- Grips a robot's Ø10 supply cable inside its foot, so that no pull or twist reaches the cores.
- Datum: a flat pad that looks down, with the cable lying along it.
- The pad has two M4 threads, 9 mm deep and 19 mm apart, one on each side of the cable.
- Room: 14 mm below the pad, then an insulating plate. Earth lugs leave 17 mm to each side of the cable's middle.
- The screws are driven from below before the foot is set down, and nothing may stand out of the room.
- The jacket must not be cut. Dry and closed in. 600 a year.

A saddle with two feet suits this: the screws pull it hard onto the pad, and the arch alone sets the squeeze, whatever the torque on the screws.

The arch is 10 mm wide but only 8 mm high. It leaves the cable 69 of its 79 mm², or 88%, which grips the jacket without crushing the cores. A sharp edge at each end of the arch could cut the squeezed jacket, so both edges are rounded to 1 mm. Of the clamp's 10 mm length, 8 mm then grips in full.

The block is 28 × 13 mm, so 1 mm stays free below it. The M4 heads sink 4.5 mm into counterbores and stay inside that height. With M4 × 16 screws, 7.5 mm of thread engages in the pad. Below the arch 5 mm of metal remains.

At 600 a year it is milled from 6061 flat bar: one profile, two stepped holes, two rounded edges, and no tooling to pay for.

The model, in build123d:

```python
"""Cable clamp. A saddle whose feet lie on z = 0, against the pad. It is drawn upside down: z points down in the foot, and x along the cable."""

import math
from typing import NamedTuple
from build123d import *

REAM_STOCK = 0.2
REAM_RUN_OUT = 0.6
PITCH = {2: 0.4, 2.5: 0.45, 3: 0.5, 4: 0.7, 5: 0.8, 6: 1, 8: 1.25, 9: 0.75, 12: 0.75, 14: 1, 16: 1}  # fine from M9 on
CLEAR = {2: 2.4, 2.5: 2.9, 3: 3.4, 4: 4.5, 5: 5.5, 6: 6.6, 8: 9}
COUNTERBORE = {2: 4.2, 3: 6.2, 4: 7.8, 5: 9.5, 6: 11, 8: 14}
CABLE_D = 10
CLAMP_SIZE = (10, 28, 13)
CLAMP_PITCH = 19


def above(z):
    return Plane.XY.offset(z)


def chamfered(corners):
    """The points of a closed outline; a third number at a corner is its chamfer."""
    points = []
    for k, corner in enumerate(corners):
        if len(corner) == 2:
            points.append(tuple(corner))
            continue
        for other in (corners[k - 1], corners[(k + 1) % len(corners)]):
            share = corner[2] / math.dist(corner[:2], other[:2])
            points.append(tuple(a + (b - a) * share for a, b in zip(corner[:2], other[:2])))
    return points


def section(corners):
    """Half a section (r, z) in the XZ plane, to be revolved."""
    return Face(Wire.make_polygon([(r, 0, z) for r, z in chamfered(corners)]))


class Holes(NamedTuple):
    """Like holes that start from one face. kind: through, flat, reamed, tapped or tapped through."""
    face: Plane
    spots: list
    d: float
    depth: float
    kind: str = "through"

    def places(self, z=0):
        return [self.face.location * Pos(x, y, z) for x, y in self.spots]

    def threads(self):
        return [{"male": False, "d": self.d, "pitch": PITCH[self.d], "from": list(a.position), "to": list(b.position)}
                for a, b in zip(self.places(), self.places(-self.depth))]


def drill(*patterns):
    """Cuts hole patterns into the part that is being built."""
    for p in patterns:
        r = p.d / 2
        wall = [(r, 0), (r, -p.depth), (0, -p.depth)]
        if p.kind == "tapped":  # the core hole runs two pitches past the thread
            core, floor = r - PITCH[p.d] / 2, -p.depth - 2 * PITCH[p.d]
            wall[2:] = [(core, -p.depth), (core, floor), (0, floor)]
        if p.kind == "reamed":
            core, floor = r - REAM_STOCK / 2, -p.depth - REAM_RUN_OUT
            wall[2:] = [(core, -p.depth), (core, floor), (0, floor)]
        cutter = Solid.revolve(section([(0, 0), *wall]), 360, Axis.Z)
        add([place * cutter for place in p.places()], mode=Mode.SUBTRACT)


CABLE_CLAMP_HOLES = {name: Holes(above(CLAMP_SIZE[2]), [(0, CLAMP_PITCH / 2), (0, -CLAMP_PITCH / 2)], *hole)
                     for name, hole in (("screws", (CLEAR[4], CLAMP_SIZE[2])), ("screw heads", (COUNTERBORE[4], 4.5, "flat")))}
CABLE_SQUEEZE = 2  # the arch leaves the cable 88% of its section
ARCH_ROUND = 1  # at both ends of the arch, where a sharp edge could cut the squeezed jacket

length, width, height = CLAMP_SIZE
with BuildPart() as part:
    with BuildSketch(Plane.YZ):
        Rectangle(width, height, align=(Align.CENTER, Align.MIN))
        SlotCenterToCenter(CABLE_D - 2 * CABLE_SQUEEZE, CABLE_D, rotation=90, mode=Mode.SUBTRACT)
    extrude(amount=length / 2, both=True)
    fillet([edge for face in part.faces().filter_by(Axis.X) for edge in face.edges()  # of each end face, the edges inside its outline
            if abs(edge.center().Y) < width / 2 - 0.1 and 0.1 < edge.center().Z < height - 0.1], ARCH_ROUND)
    drill(*CABLE_CLAMP_HOLES.values())

result = part.part
```
